A robot's wrist swings on a shaft fixed to its housing. Take the housing's flat pad as datum, with a 40 mm bore 7 mm deep in it and distances counted away from the housing. The forearm's barrel begins at 4 mm, with a recess 98 mm across down to 11 mm. A 50 x 68 x 8 mm lip seal sits from 11 to 19 mm. Two taper roller bearings, 40 x 68 x 19 mm, have their inner rings from 21 to 40 and from 46 to 65 mm, and their play must be adjustable from the outer end.

Wrist and payload pull down with 400 N, 58 mm behind the datum, and add 45 N m of tilt; allow three times both for hard stops. Four lines in a 20 mm bundle pass through the middle while the wrist rocks 105°. The shaft must go back at the same angle after repair. 120 a year.

The lines set the inside: a 28 mm bore leaves 25 mm with a cable bush in it. The bearings set the outside at 40 mm. The moment at their middle is 400 N x 0.101 m + 45 = 85 N m, or 256 N m at a hard stop. In a 40/28 mm tube that is 54 MPa, easy for 42CrMo4, turned and ground.

A 92 mm flange, 10 mm thick, sits in the barrel's recess with 3 mm round it. A spigot centres it in the housing, and six sunk M6 screws on a 72 mm circle hold it. A slot for a 6 mm dowel fixes the angle without fighting the spigot.

Next come a 50 mm seal face, then a journal of 39.99 mm on which both inner rings slide, so an M40 x 1.5 lock nut can set them. A keyway takes its tab washer.

The part in CadQuery (millimetres):

```python
"""Wrist shaft. The housing's pad, from which the brief counts, lies at z = 104; z grows away from the housing."""

import cadquery as cq

CLEARANCE = {6: 6.6}
COUNTERBORE = {6: 11}
DOWEL_PLAY, DOWEL_FLOAT = 0.03, 1  # a dowel that only clocks a piece stands in a slot: its play across, and its room each way along
PILOT_PLAY = 0.05
SLIDING = 0.01  # comes off the journal of a bearing ring that slides on
TAB_WAY = (7, 3)
WRIST_NEAR = 104
WRIST_BEARING, WRIST_SEAL = (40, 68, 19), (50, 68, 8)  # 32008
WRIST_FLANGE, WRIST_SPIGOT, WRIST_BORE, WRIST_END = (92, 114), (40, 6), 28, 181
WRIST_CONE = 125
WRIST_SHOULDER = 150
WRIST_NUT = WRIST_SHOULDER + WRIST_BEARING[2]
WRIST_JOURNAL = WRIST_BEARING[0] - SLIDING
WRIST_GROOVE = (37.7, WRIST_NUT - 4.5, WRIST_NUT - 0.5)
WRIST_SCREWS, WRIST_SINK = 6, 6.5
WRIST_DOWEL, WRIST_DOWEL_AT = 6, (0, 36)

start = WRIST_NEAR - WRIST_SPIGOT[1]
spigot = WRIST_SPIGOT[0] - PILOT_PLAY
flange, flange_end = WRIST_FLANGE
seal = WRIST_SEAL[0]
bearing = WRIST_BEARING[0]
groove, groove_low, groove_high = WRIST_GROOVE

# The (diameter, z) profile of the turned piece, with a lead-in on each edge.
profile = [
    # outside
    (spigot - 2, start), (spigot, start + 1), (spigot, WRIST_NEAR),
    (flange - 2, WRIST_NEAR), (flange, WRIST_NEAR + 1), (flange, flange_end - 1), (flange - 2, flange_end),
    (seal, flange_end), (seal, WRIST_CONE - 1), (seal - 2, WRIST_CONE),
    (WRIST_JOURNAL, WRIST_CONE), (WRIST_JOURNAL, groove_low),
    (groove, groove_low), (groove, groove_high),
    (bearing, groove_high), (bearing, WRIST_END - 1), (bearing - 2, WRIST_END),
    # inside
    (WRIST_BORE + 4, WRIST_END), (WRIST_BORE, WRIST_END - 2),
    (WRIST_BORE, start + 2), (WRIST_BORE + 4, start),
]
shaft = (
    cq.Workplane("XZ")
    .polyline([(d / 2, z) for d, z in profile])
    .close()
    .revolve(360, (0, 0, 0), (0, 1, 0))
)

# Clearance holes, counterbored for the heads.
shaft = (
    shaft.copyWorkplane(cq.Workplane("XY", origin=(0, 0, flange_end)))
    .polarArray(72 / 2, 0, 360, 6)
    .cboreHole(CLEARANCE[WRIST_SCREWS], COUNTERBORE[WRIST_SCREWS], WRIST_SINK)
)

# The clocking dowel's slot, which points at the spigot.
dowel_width = WRIST_DOWEL + DOWEL_PLAY
dowel_slot = (
    cq.Workplane("XY", origin=(0, 0, WRIST_NEAR))
    .center(*WRIST_DOWEL_AT)
    .slot2D(2 * DOWEL_FLOAT + dowel_width, dowel_width, 90)
    .extrude(flange_end - WRIST_NEAR)
)

# The keyway for a tab washer, from the shaft's end to the back of its cone.
wide, deep = TAB_WAY
tab_way = (
    cq.Workplane("XZ", origin=(0, bearing / 2 - deep, 0))
    .center(0, (WRIST_NUT + WRIST_END) / 2)
    .slot2D(WRIST_END - WRIST_NUT + wide, wide, 90)
    .extrude(-(deep + 1))
)

result = shaft.cut(dowel_slot).cut(tab_way)
```
